A delta robot hangs under a bar that spans 1,200 mm clear between two 45 mm high rails. The bar's top must be level with the rails, because a beam lies across it, and the robot's base hangs 8 mm below. Four vertical M8 screws reach down to the base. From the middle of the span they sit 158.5 mm to each side, 22.5 mm left of the bar's centre line, and 184.5 mm to each side, 22.5 mm right of it. At one end the two screws come down from the beam above and only pass through. At the other their 13 mm heads, 8 mm high, each sit on a steel block of 36 × 12 × 5 mm and have to end inside the bar. Allow 400 N for weight and shaking. Brackets with M8 screws hold the bar's ends at its sides, and cables clip on top and underneath. Twenty a year.

The brackets, cables and sunk screw heads all suit a slotted profile, so the bar is 90 × 45 aluminium stock laid flat. It is sawn to 1,200 mm and then drilled. The 45 mm height matches the rails, and its two top slots lie 22.5 mm either side of the centre line, right over the screws.

All four holes are 9 mm, straight through the slots. At the end where the heads stay inside, a 14 mm opening cuts the slot's lips, so a 13 mm head drops through to a block on the slot's floor.

Bending is mild. Two loads of 200 N about 171 mm from the middle give 200 × 0.429 = 86 N m. Counting only the 2 mm outer skins, I is at least 129,000 mm⁴ and the stress at most 15 MPa. A single 45 mm profile would carry the load too, but it has one slot, and the screws sit on two lines.

The model, in build123d:

```python
"""Cross member. z runs along it from the end where the beam crosses; its top faces -Y."""

import math
from build123d import *

Y = Vector(0, 1, 0)
COS30 = math.cos(math.radians(30))
CLEAR = {3: 3.4, 4: 4.5, 5: 5.5, 8: 9, 12: 13}
P = 45
HALF = P / 2
SLOT_W, SLOT_LIP, SLOT_DEEP = 10.2, 4.5, 13.5
SLOT_ROOM, SLOT_KNEE, SLOT_FLOOR = 20.2, 10.2, 13.6  # width under the lips, depth to which it holds, width of the floor
SKIN, EDGE_BREAK = 2, 1
VOID, VOID_RIB = 8.4, 1.8  # the ribbed hollow in each corner
CORE_D, STAR_D = 10.2, 14.4
SCRIBE_W, SCRIBE = 1.2, 0.4  # the centring groove in each slot's floor, and along the middle of a wide face
DEPTH = 1290
CROSS_L = DEPTH - 2 * P
SHOULDER_R = 167
BEAM_U = 65
HANGERS = [(u, (BEAM_U + u / 2) / COS30) for u in (SHOULDER_R - HALF, SHOULDER_R + HALF)]  # each slot's distance from the robot's centre, and how far from mid-span the beam crosses it
HEAD_ROOM = 14  # lets a hanger screw's head through the cross member's lips


def polar(radius, angle):
    return radius * math.cos(math.radians(angle)), radius * math.sin(math.radians(angle))


def turn(points, angle, centre=(0, 0)):
    cos, sin = polar(1, angle)
    return [(centre[0] + x * cos - y * sin, centre[1] + x * sin + y * cos) for x, y in points]


def outline(points, plane=Plane.XY, radius=0):
    """A closed outline on a plane, with its corners rounded."""
    with BuildSketch(plane) as sketch:
        with BuildLine():
            Polyline(*points, close=True)
        make_face()
        if radius:
            fillet(sketch.vertices(), radius)
    return sketch.sketch


def seat(origin, normal, along=None):
    """A place on a face: z points out of it."""
    return Plane(origin=origin, z_dir=normal, x_dir=along).location


def bore(diameter, depth):
    """A round cutter that goes down from its place."""
    return Solid.make_cylinder(diameter / 2, depth, Plane((0, 0, -depth)))


def profile_section(cells):
    """Outline and hollows of a profile of one or two square cells along x."""
    slot = [(HALF, SLOT_W / 2), (HALF - SLOT_LIP, SLOT_W / 2), (HALF - SLOT_LIP, SLOT_ROOM / 2), (HALF - SLOT_KNEE, SLOT_ROOM / 2), (HALF - SLOT_DEEP, SLOT_FLOOR / 2),
            (HALF - SLOT_DEEP, SCRIBE_W / 2)]
    slot = [(x, -y) for x, y in slot] + [(HALF - SLOT_DEEP - SCRIBE, 0)] + slot[::-1]
    corner = [(HALF, HALF - EDGE_BREAK), (HALF - EDGE_BREAK, HALF)]
    void = [p for a in (0, 90, 180, 270) for p in turn([(VOID / 2, -VOID / 2), (VOID / 2, -VOID_RIB), (VOID / 2 - VOID_RIB, 0), (VOID / 2, VOID_RIB)], a, (HALF - SKIN - VOID / 2,) * 2)]
    if cells == 1:
        core = [polar(CORE_D / 2, 15 * i) for i in range(24)]
        return [p for a in (0, 90, 180, 270) for p in turn(slot + corner, a)], [core, *[turn(void, a) for a in (0, 90, 180, 270)]]
    end = turn(turn(slot + corner, -90) + slot + corner + turn(slot, 90), 0, (HALF, 0)) + [(SCRIBE_W / 2, HALF), (0, HALF - SCRIBE), (-SCRIBE_W / 2, HALF)]
    star = [polar((STAR_D, CORE_D)[i % 2] / 2, 22.5 * i) for i in range(16)]
    hollows = [turn(points, angle, (HALF, 0)) for points, angle in ((star, 0), (void, 0), (void, -90))]
    wall, waist = HALF - SLOT_ROOM / 2 - SKIN, SLOT_DEEP
    middle = [(wall, SKIN - HALF), (wall, SLOT_KNEE + SKIN / 2 - HALF), (waist, -SLOT_FLOOR / 2 - SKIN), (waist, SLOT_FLOOR / 2 + SKIN), (wall, HALF - SLOT_KNEE - SKIN / 2), (wall, HALF - SKIN)]
    return end + turn(end, 180), [middle + turn(middle, 180), *hollows, *[turn(points, 180) for points in hollows]]


def profile_sketch(cells, z=0):
    outer, hollows = profile_section(cells)
    with BuildSketch(Plane.XY.offset(z)) as sketch:
        add(outline(outer))
        for points in hollows:
            add(outline(points), mode=Mode.SUBTRACT)
    return sketch.sketch


def cross_member_holes(side):
    return [(u - SHOULDER_R, CROSS_L / 2 + side * t) for u, t in HANGERS]


with BuildPart() as member:
    extrude(profile_sketch(2), CROSS_L)
    for side in (-1, 1):
        with Locations(*[seat((x, -HALF, z), -Y) for x, z in cross_member_holes(side)]):
            add(bore(CLEAR[8], P), mode=Mode.SUBTRACT)
            if side > 0:
                add(bore(HEAD_ROOM, SLOT_LIP + 1), mode=Mode.SUBTRACT)

result = member.part
```
